On the 1.0 mm plain shaft of a small servo motor sits the first gear of the train, turning at up to 27,000 rpm and passing on 1.3 mN m at stall. It drives a 47-tooth acetal wheel of module 0.2 (20° pressure angle, profile shifted inward by half a module) whose axis is 5.6 mm away and whose face lies 1.0 to 2.2 mm above the motor's front face; the motor's boss ends at 0.6 mm and its shaft at 3.3 mm. The factory's hobs stop at module 0.3, and it needs 100,000 of these a year.

The centre distance fixes the tooth sum at 2 × 5.6 / 0.2 = 56, so the pinion has 9 teeth. Nine plain teeth would be undercut. An outward shift of half a module cures that and matches the wheel's inward shift.

Our hobs cannot cut module 0.2, so I buy drawn brass pinion wire with the teeth already on it, then drill, size and part it on a lathe. Brass draws and drills cleanly and runs well against acetal.

The teeth are 2.36 mm over the tips and 1.5 mm at the root. The bore is 0.985 mm, 0.015 mm tight on the shaft, and leaves 0.26 mm of metal under the teeth. That press alone carries the torque, so the bore's size is the one to watch. A 0.15 mm lead-in at the lower end starts it on the shaft. At 1.7 mm long it covers the wheel's 1.2 mm face with some to spare at both ends.

The part in CadQuery (millimetres):

```python
"""Motor pinion. z = 0 is its lower end, which sits 0.8 mm above the motor's front face."""

import math
import cadquery as cq

SMALL_LEAD_IN = 0.15
MOTOR_PINION = (0.2, 9, 0.5, 0.9)
PRESSURE_ANGLE, BACKLASH, TIP_ROOM = 20, 0.015, 0.25
MOTOR_PINION_LONG, MOTOR_PINION_BORE = 1.7, 0.985


def polar(radius, degrees):
    return radius * math.cos(math.radians(degrees)), radius * math.sin(math.radians(degrees))


def tip_d(gear):
    module, teeth, shift, addendum = gear
    return module * (teeth + 2 * shift + 2 * addendum)


def root_d(gear):
    module, teeth, shift, _ = gear
    return module * (teeth + 2 * shift - 2 * (1 + TIP_ROOM))


def half_tooth(gear, radius):
    """Half the angle that an involute tooth covers at that radius."""
    module, teeth, shift, _ = gear
    pressure, pitch = math.radians(PRESSURE_ANGLE), module * teeth / 2
    thick = module * (math.pi / 2 + 2 * shift * math.tan(pressure)) - BACKLASH
    here = math.acos(min(pitch * math.cos(pressure) / radius, 1))
    return math.degrees(thick / (2 * pitch) + math.tan(pressure) - pressure - math.tan(here) + here)


def flank_radii(gear):
    """Steps along a flank, from the rounded root to the tip."""
    foot, tip = root_d(gear) / 2 + TIP_ROOM * gear[0], tip_d(gear) / 2
    return [foot + (tip - foot) * k / 5 for k in range(6)]


def gear_outline(gear):
    """A spur gear's section, with a tooth on +x."""
    radii, pitch = flank_radii(gear), 360 / gear[1]
    outline = cq.Workplane("XY").moveTo(*polar(radii[0], -half_tooth(gear, radii[0])))
    for k in range(gear[1]):
        rising, falling, following = (
            [polar(r, n * pitch + side * half_tooth(gear, r)) for r in radii]
            for n, side in ((k, -1), (k, 1), (k + 1, -1))
        )
        outline = (
            outline.spline(rising[1:], includeCurrent=True)
            .threePointArc(polar(radii[-1], k * pitch), falling[-1])
            .spline(falling[-2::-1], includeCurrent=True)
            .threePointArc(polar(root_d(gear) / 2, (k + 0.5) * pitch), following[0])
        )
    return outline.close()


bore = cq.Workplane("XY").circle(MOTOR_PINION_BORE / 2).extrude(MOTOR_PINION_LONG)
lead_in = cq.Solid.makeCone(MOTOR_PINION_BORE / 2 + SMALL_LEAD_IN, MOTOR_PINION_BORE / 2, SMALL_LEAD_IN)

result = (
    gear_outline(MOTOR_PINION)
    .extrude(MOTOR_PINION_LONG)
    .cut(bore)
    .cut(cq.Workplane(obj=lead_in))
)
```
